Part: the end piece of a steel hook that reaches under a table tennis table and presses up against its underside. The hook helps to hold a ball robot on the table's end.

The hook ends in a straight, upright tube, 13 mm outside and 10 mm inside, powder coated and cut square. Take the tube's end as z = 0. The table's underside lies at z = +4, and at least 50 mm of straight tube is free below the end.

In the worst case, with a hand leaning on the robot, each hook presses with 72 N. The piece must not mark bare or painted board, must not slide, and must stay on when the hook is pulled off the table. No glue, please: customers will need to replace it. Indoor use. With two on each robot we need 12,000 a year.

A soft cap that grips the tube by its own stretch does this without glue. I mould it in natural rubber, which grips board and doesn't scratch it. Common black rubber would still mark the table: its carbon black rubs off on bare board, and its antioxidant can stain paint. So the compound must be a non-marking one, filled with silica instead of carbon black and with a non-staining antioxidant.

The closed end is 4 mm thick, which puts its face exactly at the table's underside. Under 72 N the tube's rim, 54 mm² of steel, presses on the rubber with 1.3 MPa. The flat of the cap, about 12.8 mm across, spreads this to some 0.56 MPa on the table.

The bore is 12.6 mm for the 13 mm tube, so the cap is stretched by 0.4 mm over a length of 20 mm. A small flare at the mouth helps it on.

Outside, the cap widens from 16.4 mm at the mouth to 18.8 mm near the end, where most of the rubber is needed. The end's edge is rounded by 3 mm, so it slides under the table without catching.

The part in OpenSCAD (millimetres):

```openscad
// Hook tip.

$fn = 96;

TUBE_D = 13;
TIP_D = 18;
TIP_L = 24;
TIP_END = 4;

grip = TUBE_D / 2 - 0.2;
low = TIP_END - TIP_L;

round_r = 3;
flare = 0.4;
lean = atan2(flare, TIP_END - (low + 8)); // of the upper wall, from vertical

// centre of the rounding between the upper wall and the end face
round_x = TIP_D / 2 + flare - round_r * (1 + sin(lean)) / cos(lean);
round_z = TIP_END - round_r;
steps = $fn / 4;

module half() {
    polygon(concat(
        [
            [0, 0],
            [grip, 0],
            [grip, low + 0.6],
            [grip + 0.5, low],
            [TIP_D / 2 - 0.8, low],
            [TIP_D / 2, low + 8]
        ],
        [
            for (i = [0:steps])
                let (a = -lean + (90 + lean) * i / steps)
                [round_x + round_r * cos(a), round_z + round_r * sin(a)]
        ],
        [[0, TIP_END]]
    ));
}

rotate_extrude() half();
```
